- One of a row of upright strips that hold sheet metal over a water tray while a plasma torch cuts it. The arc burns into it, so it is a wear part, changed by hand.
- Datum: the tray's floor and its middle. The side walls are 725.8 mm each way, and the rim is 43.8 mm up. The sheet must lie clear above the rim.
- Three upright combs, 1.9 mm thick, cross the strip at 0 and ±690 mm. Their slots are 2.1 mm wide and open at the top, with floors 10 mm up.
- The torch reaches 706 mm each way.
- Sheet load 1,900 N; a warped sheet may lie on three strips, 633 N each.
- Water must pass underneath, and work current must pass into the combs.
- 1,500 a year, plus spares.

A part that the torch destroys should be a flat laser-cut blank: 1.9 mm mild steel, left bare so that current passes. It drops into the 2.1 mm slots with 0.2 mm to spare.

It is 40 mm high with notches 4 mm deep in its lower edge. Sitting on comb slots 10 mm up, its lower edge is 6 mm above the floor for the water and its top is at 46 mm, 2 mm over the rim. At 1,420 mm long it passes the torch's reach by 4 mm at each end.

Only the middle notch, 2.5 mm wide, locates it. The outer two are 12 mm wide, because a slat heated by 300 °C grows 690 × 12e-6 × 300 = 2.5 mm each way.

With 633 N spread along it, the moment over the middle comb is 27 N m, or 66 MPa in the 36 mm left above the notch.

The part in FreeCAD (millimetres):

```python
"""Slat, drawn lying flat about its own middle: x runs along it and y is up as it stands, with the tray's floor at y = -26."""

import FreeCAD as App
import Part
from FreeCAD import Vector

THIN_SHEET = 1.9
SLAT_L = 1420
SLAT_H = 40
SLAT_NOTCH, SLAT_NOTCH_W = 4, (12, 2.5, 12)  # half laps over the combs; only the middle one locates the slat
COMB_Y = 690


def row(count, pitch):
    return [(k - (count - 1) / 2) * pitch for k in range(count)]


piece = Part.makeBox(SLAT_L, SLAT_H, THIN_SHEET, Vector(-SLAT_L / 2, -SLAT_H / 2, 0))
corners = [e for e in piece.Edges if abs(e.Vertexes[0].Z - e.Vertexes[1].Z) > 0.01]
piece = piece.makeFillet(2, corners)
for y, wide in zip(row(3, COMB_Y), SLAT_NOTCH_W):
    notch = Part.makeBox(wide, 2 * SLAT_NOTCH, THIN_SHEET + 2, Vector(y - wide / 2, -SLAT_H / 2 - SLAT_NOTCH, -1))
    piece = piece.cut(notch)

result = piece
Part.show(result)
```
